Please design the visible rim under the lifting deck of a low transport robot. It closes the deck's underside and rises with it. We need 400 a year.

Datum: middle of the deck's underside, y to the rear. Inside the rim lies a plate 425.4 mm wide, 9 to 12 mm down, with its rear end at y = 345.7. Two horns at its front, from x = ±20 to ±60, reach to about y = -345, to back the wall where the stop button is struck. The rim hangs on four M4 spacers that end 40 mm down, at (±187, 0) and (0, ±285).

When it is down, fixed things reach up to it or into it: 35 mm square posts with 5 mm corners at (±150, ±210), 54 mm round scanner heads at (±105, 0), and a 16 mm plug at the middle whose leads loop forward to y = -85. Fingers must not be crushed against any of them (ISO 13854, 25 mm).

The front carries a 22 mm stop button, 22 mm down, and two lamp windows of 56 × 17 mm at x = ±111, 20 mm down. Stay within 490 × 740 mm, and end at least 30 mm above the body, whose top is 78 mm down.

The rim is a large, lightly loaded cover in a small series, so I vacuum form it from ABS and rout the openings. A wall of 3.1 mm carries the button and the lamps, and the plate's horns, about 1 mm behind it, back it when the button is struck.

It is a tray of 434 × 700 mm, open at the top and 43.1 mm deep. Its floor rests against the spacers' ends, and 35 mm stays free above the body. The walls lean in 1.2 mm toward the floor, about 1.6°, so the part leaves its tool. Corners of 78 mm and slightly bowed sides suit forming and keep long walls from looking hollow.

Every large opening in the floor is its neighbour plus 25 mm all round: 85 mm squares for the posts, 104 mm circles for the scanners, and a 66 mm wide slot for plug and leads. The lamp openings have 0.4 mm of play at each end, and the button gets its standard 22.5 mm hole.

CAD program (CadQuery, mm):

```python
"""Rim. z is the height over the floor: the datum, the middle of the deck's underside, lies at z = 316."""

import math
import cadquery as cq

CLEAR = {3: 3.4, 4: 4.5, 5: 5.5, 6: 6.6, 8: 9.0}
PANEL_HOLE = 22.5
FINGER_GAP = 25  # ISO 13854: inside the rim, what moves stays this far from posts, scanners and plug
RIM_PLAN = (217, 350, 78, 3, 7)
RIM_WALL, RIM_TOP, RIM_PLATE_Z, HANGER_L = 3.1, 316, 304, 28
RIM_Z = RIM_PLATE_Z - HANGER_L - RIM_WALL
RIM_INSET, RIM_BLEND = 1.2, 5
RIM_SLOPE = RIM_INSET / (RIM_TOP - RIM_Z)
STOP_Z = 294
LAMP_X, LAMP_Z, LAMP_FACE, LAMP_R, LAMP_PLAY = 111, 296, (56, 17), 4, 0.4
POST_X = 150
POST_Y = 210
POST_W = 35
POST_R = 5
DECK_HOLE_X = 187
DECK_HOLE_Y = 285
RIM_PLUG = (16, 34)
LEAD_LOOP = 85
SCANNER_X = 105
SCANNER_HEAD = (54, 270)

HANGERS = [(DECK_HOLE_X, 0), (-DECK_HOLE_X, 0), (0, DECK_HOLE_Y), (0, -DECK_HOLE_Y)]
SCANNERS = [(SCANNER_X, 0), (-SCANNER_X, 0)]


def outline(plan, z, inset=0):
    """A plan with bowed sides and ends and round corners."""
    half_w, half_l, corner, side_bow, end_bow = plan
    cx, cy, r = half_w - corner - side_bow, half_l - corner - end_bow, corner - inset
    a, b = 2 * math.atan(side_bow / cy), 2 * math.atan(end_bow / cx)
    middle = (a + math.pi / 2 - b) / 2
    sx, sy, ex, ey = cx + r * math.cos(a), cy + r * math.sin(a), cx + r * math.sin(b), cy + r * math.cos(b)
    mx, my = cx + r * math.cos(middle), cy + r * math.sin(middle)
    line = cq.Workplane("XY", origin=(0, 0, z)).moveTo(sx, -sy)
    for s in (1, -1):
        line = (
            line.threePointArc((s * (half_w - inset), 0), (s * sx, s * sy))
            .threePointArc((s * mx, s * my), (s * ex, s * ey))
            .threePointArc((0, s * (half_l - inset)), (-s * ex, s * ey))
            .threePointArc((-s * mx, s * my), (-s * sx, s * sy))
        )
    return line.close().val()


def tray(bottom, top, inset, blend):
    """A solid with the rim's sloping sides, moved in by inset and blended at the bottom."""
    wires = [outline(RIM_PLAN, z, inset + RIM_SLOPE * (RIM_TOP - z)) for z in (bottom, top)]
    return cq.Workplane(obj=cq.Solid.makeLoft(wires, True)).edges("<Z").fillet(blend)


rim = tray(RIM_Z, RIM_TOP, 0, RIM_BLEND).cut(
    tray(RIM_Z + RIM_WALL, RIM_TOP + 1, RIM_WALL * math.hypot(1, RIM_SLOPE), RIM_BLEND - RIM_WALL)
)

# The openings in the rim's floor
around_post, around_plug = POST_W + 2 * FINGER_GAP, RIM_PLUG[0] + 2 * FINGER_GAP
post_openings = (
    cq.Workplane("XY", origin=(0, 0, RIM_Z))
    .rarray(2 * POST_X, 2 * POST_Y, 2, 2)
    .rect(around_post, around_post)
    .extrude(2 * RIM_WALL, both=True)
    .edges("|Z")
    .fillet(POST_R + FINGER_GAP)
)
round_openings = (
    cq.Workplane("XY", origin=(0, 0, RIM_Z))
    .pushPoints(SCANNERS)
    .circle(SCANNER_HEAD[0] / 2 + FINGER_GAP)
    .pushPoints(HANGERS)
    .circle(CLEAR[4] / 2)
    .extrude(2 * RIM_WALL, both=True)
)
# opening for plug and leads
plug_opening = (
    cq.Workplane("XY", origin=(0, -LEAD_LOOP / 2, RIM_Z))
    .slot2D(LEAD_LOOP + around_plug, around_plug, 90)
    .extrude(2 * RIM_WALL, both=True)
)
rim = rim.cut(post_openings).cut(round_openings).cut(plug_opening)

lamp_openings = (
    cq.Workplane("XZ", origin=(0, -RIM_PLAN[1], 0))
    .pushPoints([(LAMP_X, LAMP_Z), (-LAMP_X, LAMP_Z)])
    .rect(LAMP_FACE[0] + 2 * LAMP_PLAY, LAMP_FACE[1] + LAMP_PLAY)
    .extrude(-20)
    .edges("|Y")
    .fillet(LAMP_R)
)
rim = rim.cut(lamp_openings)

# The stop's hole, square to the sloping front wall
stop_y = RIM_SLOPE * (RIM_TOP - STOP_Z) - RIM_PLAN[1]
stop_hole = (
    cq.Workplane(cq.Plane(origin=(0, stop_y, STOP_Z), xDir=(1, 0, 0), normal=(0, -1, -RIM_SLOPE)))
    .workplane(offset=1)
    .circle(PANEL_HOLE / 2)
    .extrude(-2 * RIM_WALL)
)
result = rim.cut(stop_hole)
```
